- It closes the underside of a vacuum chamber on a robot gripper, and carries the suction cups. Every gram counts against the payload.
- The chamber's body above is 336 x 432 with 4 mm corners, and a flat gasket lies between. Posts in the chamber support the plate between the cups.
- M4 screws from below, from the middle: (±163, ±72), (±163, ±168), (±72, ±211), (±72, ±24) and (±72, ±120).
- The cups are 45 across, on G1/8 fittings with a 17 mm hexagon, a seal ring and a check valve that shuts off an uncovered cup. Fit as many as the area takes, so that small cartons are always held.
- Vacuum 60 kPa; 300 N hangs from the cups.
- 200 a year.

Cups of 45 mm need a little air between their lips. A pitch of 48 leaves 3 mm and divides the area exactly: seven across 336 and nine along 432, so 63 cups. All twenty screws then fall between the cups.

The plate is 6061-T6, laser-cut and then tapped in a jig. Its outline follows the chamber's body.

Thickness is a trade between thread and mass. At 3 mm a G1/8 thread has 3.3 turns, which is enough, since even a single cup pulls only 95 N. Two millimetres more would add 336 x 432 x 2 x 2.7 x 10⁻⁶ = 0.8 kg at the very end of the arm.

The vacuum presses each 48 mm square upward with 138 N. The posts take that, so the thin plate needs no ribs. The screws have 4.5 mm clearance holes. The fittings seal on the face with their rings, so the short threads need not be tight.

The model, in CadQuery:

```python
"""Cup plate."""

import cadquery as cq

CLEARANCE = {3: 3.4, 4: 4.5, 5: 5.5, 6: 6.6, 8: 9, 10: 11, 12: 13.5, 16: 17.5}
G18 = 9.728
CUP_PITCH, CUP_COLUMNS, CUP_ROWS = 48, 7, 9
MANIFOLD = (CUP_PITCH * CUP_COLUMNS, CUP_PITCH * CUP_ROWS, 32)  # the chamber's body above: width, length, height with the lid on its top
MANIFOLD_CORNER = 4
CUP_PLATE = 3
STEM_SCREWS = [(x, y) for x in (-72, 72) for y in (-24, 24)]
PILLARS = STEM_SCREWS + [(x, y) for x in (-72, 72) for y in (-120, 120)]
RIM_SCREWS = [(x, y) for x in (-163, 163) for y in (-168, -72, 72, 168)] + [(x, y) for x in (-72, 72) for y in (-211, 211)]


def make_cup_plate():
    plate = (
        cq.Workplane("XY")
        .box(*MANIFOLD[:2], CUP_PLATE, centered=(True, True, False))
        .edges("|Z")
        .fillet(MANIFOLD_CORNER)
    )
    screws = cq.Workplane("XY").pushPoints(RIM_SCREWS + PILLARS).circle(CLEARANCE[4] / 2).extrude(CUP_PLATE)
    cups = (
        cq.Workplane("XY")
        .rarray(CUP_PITCH, CUP_PITCH, CUP_COLUMNS, CUP_ROWS)
        .circle(G18 / 2)
        .extrude(CUP_PLATE)
    )
    return plate.cut(screws).cut(cups)


result = make_cup_plate()
```
